The feed servo in our milling machine's knee drives a toothed belt, and we need the pulley for its shaft. The belt has 8 mm pitch (HTD profile) and is 20 mm wide. It leads to a 48-tooth pulley, which must turn at 750 rpm when the servo turns at 2000.

Distances run from the servo's mounting face:
- The shaft is 22 mm across and ends at 55 mm.
- Its key is 8 mm wide, stands 3.2 mm proud and lies between 15 and 48 mm.
- The belt runs between 29 and 49 mm.
- An iron wall ends at 20 mm, and the belt must not wander towards it.
- The 48-tooth pulley lies between 25 and 53 mm. Its only flange is on the wall side, from 25 to 28.5 mm.

The belt is slipped on from the shaft's free end. Torque is 7.16 N m in both directions. We need 200 a year.

The two speeds fix the teeth: 48 x 750 / 2000 = 18, which makes the pulley 44.5 mm across. I turn it from C45 bar, broach the keyway and mill the belt grooves.

It is 28 mm long and sits from 25 to 53 mm, so it stays 5 mm off the wall and 2 mm inside the shaft's end. A flange at the shaft's free end, from 49.5 to 53 mm, stands 3 mm above the teeth, 0.5 mm from the belt's edge, and stops the belt from wandering that way. The wall end has no flange, so the cutter can run in there; this end goes onto the shaft first.

The 48-tooth pulley has its only flange on the wall side. With this pulley's flange on that side too, nothing would stop the belt from running off the free end. At opposite ends, the two flanges leave 49.5 - 28.5 = 21 mm for the 20 mm belt, and the large pulley's flange keeps it off the wall. The loose belt goes over this pulley's flange first, then onto the large pulley from its open end.

The bore is 0.02 mm tight, which keeps the pulley from creeping along the shaft. The key takes the torque: 7.16 N m / 11 mm = 651 N, on a flank of 23 x 3.2 mm, is 9 MPa. About 4.1 mm of steel remains between the keyway's corners and the nearest groove.

CAD program (CadQuery, mm):

```python
"""Servo pulley. z = 0 is the end with the flange, 53 mm from the servo's mounting face; z runs towards the servo."""

import math
import cadquery as cq

KEYS = {6: (6, 3.5, 2.8), 8: (7, 4, 3.3), 20: (12, 7.5, 4.9)}  # DIN 6885 by width: height, depth in the shaft, in the hub
PRESS = 0.02
FEED_PULLEYS = (18, 48)
BELT_FLANGE = 3


def pulley_radius(pitch, count):
    return (pitch * count / math.pi - {5: 1.14, 8: 1.37}[pitch]) / 2


def pulley_teeth(pitch, count, z0, z1):
    """A timing pulley's disc with round grooves, HTD 5M or 8M."""
    r, deep = pulley_radius(pitch, count), {5: 2.1, 8: 3.4}[pitch]
    wide = 0.33 * pitch
    disc = cq.Workplane("XY", origin=(0, 0, z0)).circle(r).extrude(z1 - z0)
    grooves = (
        cq.Workplane("XY", origin=(0, 0, z0))
        .polarArray(r - deep + 2 * wide, 0, 360, count)
        .slot2D(4 * wide, 2 * wide)
        .extrude(z1 - z0)
    )
    return disc.cut(grooves)


def fitted_bore(d, z0, z1):
    """A through bore with a lead-in at each end."""
    return (
        cq.Workplane("XZ")
        .polyline([(0, z0), (d / 2 + 0.5, z0), (d / 2, z0 + 0.5), (d / 2, z1 - 0.5), (d / 2 + 0.5, z1), (0, z1)])
        .close()
        .revolve(360, (0, 0, 0), (0, 1, 0))
    )


def keyway(d, z0, z1, wide=8):
    return cq.Workplane("XY", origin=(0, 0, z0)).box(
        d / 2 + KEYS[wide][2], wide, z1 - z0, centered=(False, True, False)
    )


pitch = 8
count = FEED_PULLEYS[0]
wide = 28
d = 22
key = 8
flange = BELT_FLANGE

rim = (
    cq.Workplane("XY")  # at the shaft's free end; the 48-tooth pulley's flange guides the belt's other edge
    .circle(pulley_radius(pitch, count) + flange)
    .extrude(3.5)
)

pulley = (
    pulley_teeth(pitch, count, 0, wide)
    .union(rim)
    .cut(fitted_bore(d - PRESS, 0, wide))
    .cut(keyway(d, 0, wide, key))
)

result = pulley
```
